- Function: catch the water that a spinning rotor drives round a bowl, and lead it to the drain without splashing back on the wafers.
- Datum: bowl axis, seen from the front; angles anticlockwise from three o'clock. The rotor turns anticlockwise.
- The bowl's wall is 316L, 381 mm inside and 2 mm thick. It is open from 270° (the bottom) to 301°.
- Faceplate and back plate stand 305 mm apart and close the trough's ends.
- The drain is a 38 mm hole in the back plate, 100 mm right of the axis and 186 mm below it. The bowl falls 10° toward it.
- Room: 135 mm to the right and 215 mm below the axis.
- Flow: up to 16 l/min of ultrapure water; bowl at 60 °C. No rust, and as little standing water as possible.
- Welding hours are scarce. Yearly need: 200.

Water has to leave the wall smoothly and end up round the drain hole, and one bent sheet does both. It is 2 mm 316L, laser-cut and given a single bend, so only its edges need welding.

- **Floor:** it starts flush with the wall's inner face at 270° and falls 9° over 98 mm, which is 98 × sin 9° = 15 mm. The water runs on without meeting a step.
- **Bend:** 135° at an inside radius of 22 mm, wrapped round the drain's 19 mm radius. The drain's lowest point lies only about 1 mm above the trough's, so little water stays behind.
- **Return leg:** it meets the outside of the wall about 4° beyond the wall's edge. Some 12 mm of wall therefore stand free as a lip over the trough and hold splashes back.
- **Length:** 305 mm, plate to plate. The bowl's own slope carries the water to the rear, so the trough needs no fall along its length.

CAD program (build123d, mm):

```python
"""Drain trough."""

from math import cos, radians, sin
from build123d import *

DOWN = (0, 0, -1)


def polar(r, angle, x=0, y=0):
    return x + r * cos(radians(angle)), y + r * sin(radians(angle))


BORE = 381
WALL = 2
BOWL_R = BORE / 2 + WALL
FACE_D = 30
FACE_T = 5
BACK_D = 340
DRUM_D = FACE_D + FACE_T
DRUM_L = BACK_D - DRUM_D
TROUGH_SLOPE = 9
TROUGH_FLOOR = 98
TROUGH_R = 22
TROUGH_BEND = 135

start = polar(WALL / 2, 90 - TROUGH_SLOPE, 0, -BOWL_R)
with BuildPart() as p:
    with BuildSketch():
        with BuildLine():
            floor = PolarLine(start, TROUGH_FLOOR, -TROUGH_SLOPE)
            bend = JernArc(floor @ 1, floor % 1, TROUGH_R + WALL / 2, TROUGH_BEND)
            PolarLine(bend @ 1, (bend @ 1).length - BOWL_R, TROUGH_BEND - TROUGH_SLOPE)
        trace(line_width=WALL)
    extrude(amount=DRUM_L, dir=DOWN)

result = p.part
```
